This cover closes one end of a robot's lower body and carries its lights, bumper and charging contacts. It gets knocked and wiped daily. Datum: floor under the robot's middle; this end faces −y.

Body line: end face y = −410, sides x = ±280, corner radius 55, z = 27 to 167.5. Side panels end at y = −254.5.

Fixings and neighbours:
- Frame nuts, M4: x = ±120, z = 77.5.
- Rim, a separate aluminium piece 12 wide and 5 thick: follows the inside of the cover at z = 152.5 to 157.5 and is stitch-welded to it from below. Six screws through the frame's upper plate hold it, and with it the cover's upper edge.
- Contact block behind the end face: boss 109.4 x 45.4, corners R8, centred at z = 95; M4 threads at x = ±66.
- Bumper rail outside at z = 38.5, with M3 threads at x = ±65 and ±195 and on each side at y = −325; end clamps, M3, at y = −262. Nothing may show under the rubber.
- Bumper lead, 4.5 mm: x = 85, z = 40.5.
- Light lenses, 15.5 high at z = 142, wrap both corners from x = ±182.25 to y = −312.25.

200 a year.

One skin has to wrap the end and both corners without a joint that traps dirt. At 200 a year I laser-cut it from 3 mm 5052 sheet, roll the two 55 mm corners, weld in the rim and then powder coat it; a pressing tool wouldn't pay.

Three millimetres takes a flush M4 head: the countersink is 2.1 mm deep and leaves a 0.9 mm land. The bumper's M3 screws are countersunk from the inside, so the rail lies flat on the outer face and hides them.

The light slots are 16 mm high with round ends, 0.25 mm clear of the lenses all round, and leave 17.5 mm of sheet above them. The contact window is 110 x 46 mm with 8 mm corners, 0.3 mm clear of the boss on each side. A 5 mm hole passes the bumper's lead. The cover ends at y = −255.5, which leaves a 1 mm seam to each side panel.

The model, in CadQuery:

```python
"""Rear cover."""

import cadquery as cq

CLEAR_IN_SKIN = {3: 3.4, 4: 4.8}  # leaves a land under a countersink in 3 mm sheet
SINK = 2.24  # ISO 10642: head diameter over thread diameter
WIDTH, LENGTH, CORNER_R = 560, 820, 55
HALF_W, HALF_L = WIDTH / 2, LENGTH / 2
CORNER_X, CORNER_Y = HALF_W - CORNER_R, HALF_L - CORNER_R
SKIN, PLATE = 3, 10
INNER_W, INNER_L = HALF_W - SKIN, HALF_L - SKIN
CLEARANCE = 27
BASE_Z = 27.5
WALL_H = 120
BASE_TOP = BASE_Z + PLATE
WALL_TOP = BASE_TOP + WALL_H
SLOT_Z = WALL_TOP + PLATE
SEAM = 1
PANEL_HALF = 255
COVER_END = PANEL_HALF + SEAM / 2
COVER_SCREW_X, COVER_SCREW_Z = 120, 77.5
LIGHT_Z = 142
LIGHT_H = 16
LIGHT_LEG = 35
BUMPER_Z = 38.5
RAIL_SCREW_X = (-195, -65, 65, 195)
RAIL_SCREW_Y = -325
BUMPER_LEAD = (85, 40.5)
BUMPER_LEAD_D = 5
CLAMP_SCREW_Y = 262
CONTACT_Z = 95
CONTACT_WINDOW = (110, 46)
CONTACT_WINDOW_R = 8
CONTACT_SCREW_X = 66


def countersink(body, plane, places, size):
    """Countersunk holes through the skin, entered from the given plane."""
    return (
        body.copyWorkplane(plane)
        .pushPoints(places)
        .cskHole(CLEAR_IN_SKIN[size], SINK * size, 90, depth=SKIN)
    )


def outline(inset=0):
    """The end of the body's plan, drawn in by so much, at the cover's full height."""
    return (
        cq.Workplane("XY", origin=(0, inset - HALF_L, CLEARANCE))
        .box(
            WIDTH - 2 * inset,
            HALF_L - inset - COVER_END,
            SLOT_Z - CLEARANCE,
            centered=(True, False, False),
        )
        .edges("|Z and <Y")
        .fillet(CORNER_R - inset)
    )


def light_bar():
    """A round-ended opening that wraps a corner."""
    x, y = CORNER_X - LIGHT_LEG, LIGHT_LEG - CORNER_Y
    reach = CORNER_R + LIGHT_LEG + 1
    corner = cq.Workplane("XY", origin=(x, -HALF_L - 1, LIGHT_Z)).box(
        reach, reach, LIGHT_H, centered=(False, False, True)
    )
    rear_end = (
        cq.Workplane("XZ", origin=(x, -HALF_L - 1, LIGHT_Z))
        .circle(LIGHT_H / 2)
        .extrude(-(SKIN + 2))
    )
    side_end = (
        cq.Workplane("YZ", origin=(HALF_W + 1, y, LIGHT_Z))
        .circle(LIGHT_H / 2)
        .extrude(-(SKIN + 2))
    )
    return corner.union(rear_end).union(side_end)


OUTSIDE = cq.Workplane("XZ", origin=(0, -HALF_L, 0))
INSIDE = cq.Workplane("ZX", origin=(0, -INNER_L, 0))  # local axes: z, x
INSIDE_RIGHT = cq.Workplane("ZY", origin=(INNER_W, 0, 0))  # local axes: z, y
INSIDE_LEFT = cq.Workplane("YZ", origin=(-INNER_W, 0, 0))

COVER_SCREWS = [(x, COVER_SCREW_Z) for x in (-COVER_SCREW_X, COVER_SCREW_X)]
RAIL_SCREWS = [(BUMPER_Z, x) for x in RAIL_SCREW_X]
SIDE_SCREW_Y = (RAIL_SCREW_Y, -CLAMP_SCREW_Y)
CONTACT_SCREWS = [(x, CONTACT_Z) for x in (-CONTACT_SCREW_X, CONTACT_SCREW_X)]


def make_front_cover():
    light = light_bar()
    cover = outline().cut(outline(SKIN)).cut(light).cut(light.mirror("YZ"))
    cover = countersink(cover, OUTSIDE, COVER_SCREWS, 4)
    cover = countersink(cover, INSIDE, RAIL_SCREWS, 3)
    cover = countersink(cover, INSIDE_RIGHT, [(BUMPER_Z, y) for y in SIDE_SCREW_Y], 3)
    cover = countersink(cover, INSIDE_LEFT, [(y, BUMPER_Z) for y in SIDE_SCREW_Y], 3)
    return (
        cover.copyWorkplane(INSIDE)
        .pushPoints([(BUMPER_LEAD[1], BUMPER_LEAD[0])])
        .hole(BUMPER_LEAD_D, SKIN)
    )


def make_rear_cover():
    window = (
        cq.Workplane("XZ", origin=(0, -HALF_L, CONTACT_Z))
        .box(*CONTACT_WINDOW, 3 * SKIN)
        .edges("|Y")
        .fillet(CONTACT_WINDOW_R)
    )
    return countersink(make_front_cover().cut(window), OUTSIDE, CONTACT_SCREWS, 4)


result = make_rear_cover()
```
